An air chamber closes each end of a bellows pump. The pump's axis lies 108 mm above a flat tray.

Depths from the open rim, in mm:
- Pump collar: male M190 x 4 thread from 7 to 40, then a 184 pilot
- Bellows flange: 184 diameter with a 4 mm chamfer at the floor, open to 157 inside, to be clamped by a floor at 56; an O-ring, 172 outside, seals on that floor
- Bellows: 124 inside the folds, which stop 4.7 short of the floor; its hub, 70 diameter, reaches depth 41

Fitted from outside:
- Sensor holder on the axis: M20 x 1.5, as near the hub as is safe
- Air elbow: 3/8 NPT
- Spare port: G1/4, closed by a plug 14 long with a 9 nose
- Lead junction: M8 x 1 stud, 18 long, through a washer 2 thick

Air at 7 bar, a push of 16.3 kN; acid vapour outside, so no bare metal; 600 a year.

Only air touches the inside, so PP is enough and keeps the part light. It is turned from rod, with floor and thread cut in one chucking so that the flange is clamped evenly.

The end wall is 22 thick. Taken as a simply supported plate it would see about 15 MPa at the centre, and the sensor's hole doubles that to PP's yield of about 30. A boss 112 across therefore thickens the middle to 35, which brings the hole's edge down to about 12. It fits inside the bellows' mouth and stops 2 short of the hub, so it adds no length outside. The inner corners have 5 mm fillets.

At 214 across, the head clears the tray by 1 and leaves 12 round the thread. On that ring of 7,600 mm² the 16.3 kN push makes 2.1 MPa.

The air port lies outside the boss, where the drill goes through the thinner wall. Two blind holes are left for accessories.

The model, in FreeCAD:

```python
"""Air head."""

import FreeCAD as App
import Part
from FreeCAD import Vector

HEAD_THREAD = (190, 4)  # M190x4
HOLDER_THREAD = (20, 1.5)  # M20x1.5
AIR_THREAD = (17.1, 1.411)  # 3/8 NPT; it seals on its 1:16 taper, but is drawn parallel
SPARE_THREAD = (13.2, 1.337)  # G1/4, parallel: its plug seals on the port's floor
M8_FINE = (8, 1)
BODY_W = 126
COLLAR_X = 113.5  # sealing face at the end of the threaded collars
STROKE = 28
DISC_T = 4
STOP_X = 23
BELLOWS_X = STOP_X + STROKE / 2 + DISC_T  # closed end at mid-stroke
FLANGE_Z = COLLAR_X - BELLOWS_X
FLANGE_T = 6.5
BELLOWS_L = FLANGE_Z + FLANGE_T
HEAD_D, HEAD_L, HEAD_CHAMFER = 214, 78, 5
HEAD_X = BODY_W / 2 + 1
HEAD_DEPTH = BELLOWS_X + BELLOWS_L - HEAD_X  # its floor clamps the bellows flange
HEAD_TAPPED, HEAD_FILLET, PORT_SINK = 40, 5, 0.9
BOSS_D, BOSS_Z = 112, 43  # inside the bellows' mouth, a boss makes the end wall 35 thick
AIR_TAPPED, AIR_DRILL = 12.5, 15.1  # tapped to the NPT gauge only
SPARE_TAPPED, SPARE_BORE = 11.5, 6
AIR_AT, SPARE_AT, JUNCTION_AT = (16, 68), (-22, 10), (-4, -76)  # across and up the end face
BLIND_AT, BLIND_D, BLIND_DEPTH = ((-16, 61), (-43, 12)), 5, 8  # for accessories; a strap wrench turns the head
JUNCTION_TAPPED = 17.5
JUNCTION_DRILLED = 19
BLANK_L = 14


def core(thread):
    """Diameter of the hole that a thread is cut into."""
    return round(thread[0] - thread[1], 1)


def rod(d, z0, z1, at=(0, 0)):
    return Part.makeCylinder(d / 2, z1 - z0, Vector(at[0], at[1], z0))


def rims(part, d, *heights):
    """The circular edges of diameter d at these heights."""
    return [e for e in part.Edges if isinstance(e.Curve, Part.Circle)
            and abs(2 * e.Curve.Radius - d) < 1e-3 and any(abs(e.Curve.Center.z - z) < 1e-3 for z in heights)]


head = rod(HEAD_D, 0, HEAD_L)
head = head.makeChamfer(HEAD_CHAMFER, rims(head, HEAD_D, 0, HEAD_L))
head = head.cut(rod(core(HEAD_THREAD), 0, HEAD_DEPTH))
head = head.cut(rod(HEAD_THREAD[0], 0, HEAD_TAPPED))
head = head.fuse(rod(BOSS_D, BOSS_Z, HEAD_DEPTH)).removeSplitter()
head = head.makeFillet(HEAD_FILLET, rims(head, core(HEAD_THREAD), HEAD_DEPTH) + rims(head, BOSS_D, HEAD_DEPTH))
head = head.makeChamfer(1, rims(head, HEAD_THREAD[0], 0))

for at, size, depth in (((0, 0), HOLDER_THREAD, HEAD_L), (AIR_AT, AIR_THREAD, AIR_TAPPED), (SPARE_AT, SPARE_THREAD, SPARE_TAPPED)):
    sink_r = size[0] / 2 + PORT_SINK
    head = head.cut(rod(size[0], HEAD_L - depth, HEAD_L, at))
    head = head.cut(Part.makeCone(sink_r, 0, sink_r, Vector(at[0], at[1], HEAD_L), Vector(0, 0, -1)))

head = head.cut(rod(AIR_DRILL, 0, HEAD_L, AIR_AT))
head = head.cut(rod(core(SPARE_THREAD), HEAD_L - BLANK_L, HEAD_L, SPARE_AT))
head = head.cut(rod(SPARE_BORE, 0, HEAD_L, SPARE_AT))
for at in BLIND_AT:
    head = head.cut(rod(BLIND_D, HEAD_L - BLIND_DEPTH, HEAD_L, at))
head = head.cut(rod(M8_FINE[0], HEAD_L - JUNCTION_TAPPED, HEAD_L, JUNCTION_AT))
head = head.cut(rod(core(M8_FINE), HEAD_L - JUNCTION_DRILLED, HEAD_L, JUNCTION_AT))

result = head
Part.show(result)
```
